- Closes the back of a robot's elbow, where two loose turns of motor leads lie in a round chamber.
- Datum: the forearm's roll axis, seen square to the casting's flat rear face; sideways, then up, left positive.
- Face: an octagon 196 wide and 204 high, with a 176 mm opening on the axis.
- M4 threads at ±38, ±92 and at ±89, +38.
- Tool hoses enter on the axis through a bought grommet for a 56 mm hole, whose groove is 3 mm wide.
- Inside, a lead bundle of 12 mm runs upright and is tied at 72, −20.
- Outside, a hose bundle of 15 mm runs sideways and is tied at −50, +10.
- Light pulls from the ties; coolant mist.
- 1,500 a year.

This is a flat lid that also anchors two bundles, so one laser-cut plate of S235 does it all without a bend. It is 3.04 mm thick to fill the grommet's groove, and is powder coated against the mist.

The outline is an octagon of 194 × 202 mm. It stays inside the casting's edge, by 1 mm at the sides and by less along the slopes. Its corners have 8 mm radii. Six 4.5 mm holes meet the casting's threads.

Each tie has a pair of 3 × 7 mm slots with an 8 mm bridge. The pair for the leads is upright and ends 82 mm from the axis, inside the opening's 88 mm radius, so the tie can close behind the plate. The pair for the hoses is turned by 90°, because they run sideways.

CAD program (build123d, mm):

```python
"""Rear cover. x points forward, y left and z up; the roll axis lies at z = 250, the casting's rear face at x = 85."""

import math
from dataclasses import dataclass
from build123d import *

ELBOW_RISE = 250
X = Vector(1, 0, 0)
Z = Vector(0, 0, 1)
PLATE = 3.04
PITCH = {3: 0.5, 4: 0.7, 5: 0.8, 6: 1, 8: 1.25, 10: 1.5, 12: 1.75, 16: 2}  # ISO 261
PLUG_PITCH = {8: 1, 12: 1.5, 16: 1.5}
TAP_DRILL = {3: 2.5, 4: 3.3, 5: 4.2, 6: 5, 8: 6.8, 10: 8.5, 12: 10.2, 16: 14}
CLEARANCE = {3: 3.4, 4: 4.5, 5: 5.5, 6: 6.6, 8: 9, 10: 11, 12: 13.5, 16: 18}  # ISO 273
COUNTERBORE = {3: 6.2, 4: 8, 5: 10, 6: 11, 8: 15, 10: 18, 12: 20, 16: 26}
ADD = Mode.ADD
CUT = Mode.SUBTRACT


def at_x(x):
    """The sketch plane (y, z) at x."""
    return Plane.YZ.offset(x)


def slope(degrees):
    return math.tan(math.radians(degrees))


def grid(us, vs):
    return [(u, v) for u in us for v in vs]


def oblong(u0, u1, v0, v1, radius=0):
    return [(u0, v0, radius), (u1, v0, radius), (u1, v1, radius), (u0, v1, radius)]


def mirror_u(half):
    """A closed outline from its right half, given from the bottom up."""
    return half + [(-c[0], *c[1:]) for c in reversed(half) if c[0]]


def octagon(half_u, half_v, flat, radius, v=0):
    return mirror_u([(flat, v - half_v, radius), (half_u, v - flat, radius), (half_u, v + flat, radius), (flat, v + half_v, radius)])


def turns(corners):
    """For each corner (u, v, radius): its point, the ways in and out, its radius and its turn (left is positive)."""
    points = [Vector(c[0], c[1]) for c in corners]
    for k, corner in enumerate(corners):
        way_in, way_out = (points[k] - points[k - 1]).normalized(), (points[(k + 1) % len(points)] - points[k]).normalized()
        yield points[k], way_in, way_out, corner[2] if len(corner) > 2 else 0, math.atan2(way_in.cross(way_out).Z, way_in.dot(way_out))


def sketch(plane, corners):
    """The face inside an outline of lines and corner radii."""
    ends, edges = [], []
    for point, way_in, way_out, radius, turn in turns(corners):
        reach = radius * math.tan(abs(turn) / 2)
        middle = point + (way_out - way_in).normalized() * (radius / math.cos(turn / 2) - radius) if radius else None
        ends.append((point - way_in * reach, middle, point + way_out * reach))
    for k, (start, middle, end) in enumerate(ends):
        if (start - ends[k - 1][2]).length > 1e-6:
            edges.append(Edge.make_line(ends[k - 1][2], start))
        if middle is not None:
            edges.append(Edge.make_three_point_arc(start, middle, end))
    return plane * Face(Wire(edges))


def spun(axis, corners, centre=(0, 0, 0), mode=ADD):
    """Revolves an outline of (radius, place along the axis, corner radius)."""
    across = Plane((0, 0, 0), z_dir=axis).x_dir
    revolve(sketch(Plane(centre, x_dir=across, z_dir=across.cross(axis)), corners), Axis(centre, axis), mode=mode)


def spots(plane, points, out):
    """Places on a face, each with the way that a tool or a screw comes from."""
    return [(plane.from_local_coords(tuple(point)), out) for point in points]


def standing(point, out):
    return Location(Plane(point, z_dir=out))


@dataclass
class Holes:
    """Drilled holes, depth below their spots and through what stands above them."""

    spots: list
    d: float
    depth: float
    above: float = 0
    tap: int = 0
    thread: float = 0
    fine_pitch: float = 0
    flat: bool = False
    reamed: bool = False

    def cutters(self):
        radius, top = self.d / 2, self.above + 0.01
        wall = [(radius, -self.thread), (self.tap / 2, -self.thread), (self.tap / 2, top)] if self.tap else [(radius, top)]
        with BuildPart() as drill:
            spun(Z, [(0, -self.depth - (0 if self.flat else radius * slope(31))), (radius, -self.depth), *wall, (0, top)])
        return [standing(*spot) * drill.part for spot in self.spots]


def tapped(places, size, thread, above=0, depth=0, fine_pitch=0):
    return Holes(places, size - fine_pitch if fine_pitch else TAP_DRILL[size], depth or thread + 2 * PITCH[size], above, size, thread, fine_pitch)


@dataclass
class Bolts:
    """A pattern of screws. Its spots lie where the thread begins; grip is what the heads clamp, sink what stands above their seats."""

    size: int
    length: float
    spots: list
    grip: float = 0
    sink: float = 0
    head: str = "cap"

    def seats(self):
        return [(point + out * self.grip, out) for point, out in self.spots]

    def thread(self):
        return math.ceil(2 * (self.length - self.grip + 1.5 * PITCH[self.size])) / 2

    def spot_faces(self, d=0):
        return Holes(self.seats(), d or COUNTERBORE[self.size], 0, self.sink, flat=True)

    def clear(self):
        return [self.spot_faces()] * bool(self.sink) + [Holes(self.seats(), CLEARANCE[self.size], self.grip + 0.5)]

    def clear_from_joint(self, beyond=0.5):
        """The clearance holes, drilled from the face that is clamped."""
        return Holes([(point, -out) for point, out in self.spots], CLEARANCE[self.size], self.grip + beyond)

    def fine_pitch(self):
        return PLUG_PITCH[self.size] if self.head == "plug" else 0

    def tapped(self, depth=0):
        return tapped(self.spots, self.size, self.thread(), depth=depth, fine_pitch=self.fine_pitch())

    def holes_in(self, plane, d=0):
        """The same holes as (u, v, d) of a sheet."""
        return [(*tuple(plane.to_local_coords(point))[:2], d or CLEARANCE[self.size]) for point, _ in self.spots]


@dataclass
class Panel:
    """A flat of a sheet-metal piece: outline, holes (u, v, d), windows, and flanges (from, to, angle, Panel).

    A flange's own u runs along its bend from the middle, its v away from the bend; the inner radius is one thickness.
    """

    corners: list
    holes: tuple = ()
    windows: tuple = ()
    flanges: tuple = ()


@dataclass
class Sheet:
    plane: Plane
    thickness: float
    panel: Panel
    radius: float = 0  # inside the bends, where it is more than the thickness

    def fold(self):
        plane, t, panel, radius = self.plane, self.thickness, self.panel, self.radius or self.thickness
        with BuildSketch(plane) as flat:
            add(sketch(Plane.XY, panel.corners))
            for u, v, d in panel.holes:
                with Locations((u, v)):
                    Circle(d / 2, mode=CUT)
            for window in panel.windows:
                add(sketch(Plane.XY, window), mode=CUT)
        extrude(flat.sketch, t, plane.z_dir)
        for start, end, angle, flange in panel.flanges:
            a, b = plane.from_local_coords(start), plane.from_local_coords(end)
            edge = Plane((a + b) / 2, x_dir=a - b, z_dir=plane.z_dir)
            hinge = Axis(edge.origin + plane.z_dir * (t + radius if angle > 0 else -radius), edge.x_dir * math.copysign(1, angle))
            revolve(Face(Wire.make_polygon([a, b, b + plane.z_dir * t, a + plane.z_dir * t])), hinge, abs(angle))
            origin = hinge.position + (edge.origin - hinge.position).rotate(Axis((0, 0, 0), hinge.direction), abs(angle))
            up = plane.z_dir.rotate(Axis((0, 0, 0), hinge.direction), abs(angle))
            Sheet(Plane(origin, x_dir=edge.x_dir, z_dir=up), t, flange, radius).fold()


def tie_slots(u, v, bridge, along_v=True, width=3):
    """Two slots for a cable tie, with a bridge between them under the cable."""
    offsets = (-bridge / 2 - width, bridge / 2)
    return [oblong(u + k, u + k + width, v - 3.5, v + 3.5, 1) if along_v else oblong(u - 3.5, u + 3.5, v + k, v + k + width, 1) for k in offsets]


CASE_BACK = 85
REAR_COVER_BOLTS = Bolts(4, 12, spots(at_x(CASE_BACK), [(y, ELBOW_RISE + z) for y, z in grid((-38, 38), (-92, 92)) + grid((-89, 89), [38])], -X), PLATE, head="button")
REAR_COVER_HOLE, REAR_COVER_TIE, HOSE_TIE = 56, (72, ELBOW_RISE - 20), (-50, ELBOW_RISE + 10)
REAR_COVER = Sheet(at_x(CASE_BACK - PLATE), PLATE, Panel(octagon(97, 101, 41, 8, ELBOW_RISE), [(0, ELBOW_RISE, REAR_COVER_HOLE), *REAR_COVER_BOLTS.holes_in(at_x(0))], [*tie_slots(*REAR_COVER_TIE, 8), *tie_slots(*HOSE_TIE, 8, along_v=False)]))

with BuildPart() as cover:
    REAR_COVER.fold()

result = cover.part
```
